An infrared obstacle sensor looks ahead through a window in a small box on a robot's nose. Sun and rain on the glass disturb it, so the box needs a cover. Datum: centre of the box's underside.

- Box: 102 wide, 96 long, 52 high.
- Window: 57 × 39, in the front face, its centre 25 up and 10 right of the middle.
- M3 threads in both sides, 36 ahead of and behind the middle, at heights 9 and 44.
- A cable fitting on the right side, 28 behind the middle and 27 up, seats on a 28 mm washer.
- Up to 30 ahead of the box is free.
- The view ahead and downward stays open.
- 50 a year.

Shade is needed above and beside the window, never below it, so the cover is a U turned upside down. I cut it from 1.9 mm 304 sheet and bend it twice; stainless stands the rain without paint that could chip at the edges.

The roof lies 3 above the box and runs 20 past the front face as a peak. A roof only 1 above is too low: the bends have an inner radius of 1.9, and the box's square upper edges would run 0.2 into them. The 3 clears the bends and leaves 1 for their error. The cheeks are cut back on a slope from the peak to the foot of the box. They leave the downward view free, but keep little low sun off the glass: halfway up the window they reach 10 ahead, which shades its whole width only while the sun stands within 6° of the face's plane on the left, or 8° on the right. Cheeks that used all the free 30 would make that no more than 19° and 23°, so the sensor itself must stand low sun. They stop 4 above the box's underside.

Four 3.4 holes a side meet the threads. On the right, a 30 mm hole lets the cable fitting's washer seat on the box itself and not on the sheet.

CAD program (CadQuery, mm):

```python
"""Sensor hood."""

import cadquery as cq

THIN = 1.9
CLEAR = {3: 3.4, 4: 4.5, 5: 5.5, 6: 6.6, 8: 9, 10: 11}  # clearance holes, ISO 273
WASHER_RIM = 28
FRONT_ENTRY_Y = -424
SENSOR_BOX = (102, 96, 52)
SENSOR_Y = -452
SENSOR_Z = 392
SENSOR_ENTRY_Z = 419
SENSOR_PEAK, SENSOR_HOOD_LOW, SENSOR_HOOD_SCREWS = -520, 4, [(y, z) for y in (-36, 36) for z in (9, 44)]


def bent(width, top, radius):
    """A block from the hood's low edge up to top, with its two long top edges rounded."""
    return (
        cq.Workplane("XY", origin=(0, peak, SENSOR_HOOD_LOW))
        .box(width, length / 2 - peak, top - SENSOR_HOOD_LOW, centered=(True, False, False))
        .edges("|Y and >Z")
        .fillet(radius)
    )


def holes(d, depth, points):
    """Cutters for holes that begin on the hood's -x side at points (y, z) and run along x."""
    return cq.Workplane("YZ", origin=(-half, 0, 0)).pushPoints(points).circle(d / 2).extrude(depth)


width, length, high = SENSOR_BOX
half, top, peak = width / 2 + THIN, high + 3 + THIN, SENSOR_PEAK - SENSOR_Y  # the 3 keeps the bends off the box's square edges

side = (
    cq.Workplane("YZ")
    .polyline([(length / 2, 0), (length / 2, top), (peak, top), (peak, top - 3 * THIN), (-length / 2, 0)])
    .close()
    .extrude(half, both=True)
)
hood = (
    bent(2 * half, top, 2 * THIN)
    .cut(bent(width, top - THIN, THIN))
    .intersect(side)
    .cut(holes(CLEAR[3], 2 * half, SENSOR_HOOD_SCREWS))
    .cut(holes(WASHER_RIM + 2, THIN, [(FRONT_ENTRY_Y - SENSOR_Y, SENSOR_ENTRY_Z - SENSOR_Z)]))
)

result = hood
```
